Job: the larger gear of a spiral bevel pair at 90° inside a gearbox. Zero is the point where the axes cross; millimetres run along the wheel's own shaft.

The pinion has 12 teeth, module 3.5 at the heel, spiral 35°, face 21. The wheel needs 37. Its shaft is 32 in diameter with a shoulder at 20 and a key 10 x 8 x 36 centred at 44. A taper bearing's inner ring, bore 25, takes the wheel's thrust at 65.75. The bearing sits in a 52 bore whose boss starts at 67.

A parallel shaft of 78 diameter passes at 110 centres, and a big wheel on it ends at 5.

Torque is 193 N m in both directions, tooth load 3.5 kN, in oil. Annual quantity 1,500.

The wheel fills the length between the shaft's shoulder and the bearing, so no extra spacer is needed. Its bore runs from 20 to 65.75 mm and takes the full 36 mm key.

The material is 20MnCr5. The blank is turned, the teeth are generated and case hardened, and the wheel is lapped with its own pinion. After that the two stay together as a set. The flanks are crowned by 0.015 mm at their ends.

The outside is 130.6 mm, which clears the neighbouring 78 mm shaft by 5.7 mm. Solid metal backs the teeth as far as 36 mm, since the pinion's thrust pushes the rim that way.

The hub is 56 mm in diameter and narrows to 46 mm for its last 5.75 mm, so that its end is smaller than the 52 mm bearing bore. Key pressure is 12 kN on 78 mm², about 155 MPa, with the press fit not counted.

The part in CadQuery (millimetres):

```python
"""Bevel wheel."""

from math import acos, asin, atan, cos, degrees, exp, hypot, log, pi, radians, sin, tan
import cadquery as cq


class Gear:
    def __init__(self, module, teeth, shift, helix, thinned):
        self.module, self.teeth, self.shift, self.helix = module, teeth, shift, helix
        self.thinned = thinned  # each tooth is thinned by half the backlash


PRESSURE_ANGLE = 20
BEVEL_PINION, BEVEL_WHEEL = Gear(3.5, 12, 0.35, 35, 0.14), Gear(3.5, 37, -0.35, -35, 0.14)
BEVEL_FACE, BEVEL_ADDENDUM, BEVEL_DEDENDUM = 21, 0.85, 1.05
BEVEL_CROWN = 0.015
CONE_DISTANCE = BEVEL_PINION.module * hypot(BEVEL_PINION.teeth, BEVEL_WHEEL.teeth) / 2
COUNTER_BEARING = dict(bore=25, outside=52, width=19.25, cone=18, cup=16)
BEVEL_KEY = dict(width=10, height=8, length=36, in_shaft=5, in_hub=3.3)
EDGE = 1
COUNTER_CUP_Z = 85
COUNTER_SEAT_D = 32
COUNTER_CONE_Z = COUNTER_CUP_Z - COUNTER_BEARING["width"]
BEVEL_HUB, BEVEL_HUB_D, BEVEL_BACK = (20, COUNTER_CONE_Z), 56, 36
BEVEL_NOSE_Z, BEVEL_NOSE_D = 60, 46  # the hub narrows just before the near bore and bears on the cone


def revolved(outline):
    """A solid about z from its half section: (r, z), or (r, z, radius) at a rounded corner."""
    points = [p[:2] for p in outline]
    section = cq.Sketch().polygon([*points, points[0]])
    for r, z, radius in [p for p in outline if len(p) == 3]:
        section = section.reset().vertices(cq.selectors.NearestToPointSelector((r, z, 0))).fillet(radius)
    return cq.Workplane("XZ").placeSketch(section.reset()).revolve(360, (0, 0, 0), (0, 1, 0))


def bore_outline(d, z0, z1):
    """A hub's bore with both chamfers, from z1 back to z0."""
    return [(d / 2 + EDGE, z1), (d / 2, z1 - EDGE), (d / 2, z0 + EDGE), (d / 2 + EDGE, z0)]


def rim(d, z0, z1):
    return [(d / 2 - EDGE, z0), (d / 2, z0 + EDGE), (d / 2, z1 - EDGE), (d / 2 - EDGE, z1)]


def keyway(key, d, z0, z1):
    return cq.Workplane("XY", origin=(0, 0, z0)).box(d / 2 + key["in_hub"], key["width"], z1 - z0, centered=(False, True, False))


def polar(r, angle):
    return r * cos(angle), r * sin(angle)


def cone_angle(gear, height=0):
    """Half angle of a bevel gear's cone that lies so many modules above its unshifted pitch cone at the heel."""
    return asin(gear.module * gear.teeth / 2 / CONE_DISTANCE) + atan(height * gear.module / CONE_DISTANCE)


def cone_point(gear, distance, height):
    """(r, z) of the blank, at a cone distance and a height in modules."""
    along, out = distance, height * gear.module * distance / CONE_DISTANCE
    angle = cone_angle(gear)
    return along * sin(angle) + out * cos(angle), along * cos(angle) - out * sin(angle)


def bevel_gaps(gear):
    """Tooth gaps of a spiral bevel gear with its apex at the origin: crowned spherical involutes along a logarithmic spiral."""
    cone, across = cone_angle(gear), atan(tan(radians(PRESSURE_ANGLE)) / cos(radians(gear.helix)))
    base, spiral = asin(sin(cone) * cos(across)), tan(radians(gear.helix)) / sin(cone)
    root, tip = cone_angle(gear, gear.shift - BEVEL_DEDENDUM), cone_angle(gear, gear.shift + BEVEL_ADDENDUM + 0.1)
    foot = max(base + 0.001, cone_angle(gear, gear.shift - BEVEL_ADDENDUM + 0.05))
    involute = lambda at: acos(cos(at) / cos(base)) / sin(base) - acos(tan(base) / tan(at))
    half = lambda at: (pi / 2 - 2 * gear.shift * tan(across) + gear.thinned / gear.module) / gear.teeth + involute(at) - involute(cone)
    heel = cq.Vector(sin(cone), 0, cos(cone))

    def point(at, turn):
        distance = CONE_DISTANCE
        for _ in range(12):
            way = cq.Vector(*polar(sin(at), turn + spiral * log(distance / CONE_DISTANCE)), cos(at))
            distance = CONE_DISTANCE / way.dot(heel)
        return way * distance

    def section(s):
        ease = BEVEL_CROWN * (1 - 2 * CONE_DISTANCE * (1 - exp(s)) / BEVEL_FACE) ** 2 / (CONE_DISTANCE * exp(s) * sin(cone))
        flanks = [[point(at, side * (half(at) + ease)) for at in [foot + (tip - foot) * (k / 4) ** 1.5 for k in range(5)]] for side in (-1, 1)]
        arcs = [cq.Edge.makeThreePointArc(flanks[0][k], point(at, 0), flanks[1][k]) for k, at in [(0, root), (-1, tip + 0.01)]]
        wire = cq.Wire.assembleEdges([*map(cq.Edge.makeSpline, flanks), *arcs])
        return wire.scale(exp(s)).rotate(cq.Vector(0, 0, 0), cq.Vector(0, 0, 1), degrees(spiral * s))

    toe = log((CONE_DISTANCE - BEVEL_FACE - 3) / CONE_DISTANCE)
    gap = cq.Solid.makeLoft([section(toe + (0.06 - toe) * k / 6) for k in range(7)])
    return [gap.rotate(cq.Vector(0, 0, 0), cq.Vector(0, 0, 1), (k + 0.5) * 360 / gear.teeth) for k in range(gear.teeth)]


def bevel_tips(gear):
    """Toe and heel of the tip cone."""
    return [cone_point(gear, distance, gear.shift + BEVEL_ADDENDUM) for distance in (CONE_DISTANCE - BEVEL_FACE, CONE_DISTANCE)]


def bevel_wheel_outline():
    toe, heel = bevel_tips(BEVEL_WHEEL)
    back, web = cone_point(BEVEL_WHEEL, CONE_DISTANCE, -2.5), toe[0] - (BEVEL_HUB[0] - toe[1]) / tan(cone_angle(BEVEL_WHEEL))
    return [(web, BEVEL_HUB[0], 1), toe, heel, back, (back[0] - 10, BEVEL_BACK), (BEVEL_HUB_D / 2, BEVEL_BACK, 3),
            *rim(BEVEL_HUB_D, BEVEL_BACK, BEVEL_NOSE_Z)[2:], (BEVEL_NOSE_D / 2, BEVEL_NOSE_Z, 1), *rim(BEVEL_NOSE_D, *BEVEL_HUB)[2:]]


wheel = revolved(bevel_wheel_outline() + bore_outline(COUNTER_SEAT_D, *BEVEL_HUB))
wheel = wheel.cut(cq.Workplane("XY").newObject(bevel_gaps(BEVEL_WHEEL)))
wheel = wheel.cut(keyway(BEVEL_KEY, COUNTER_SEAT_D, *BEVEL_HUB))

result = wheel
```
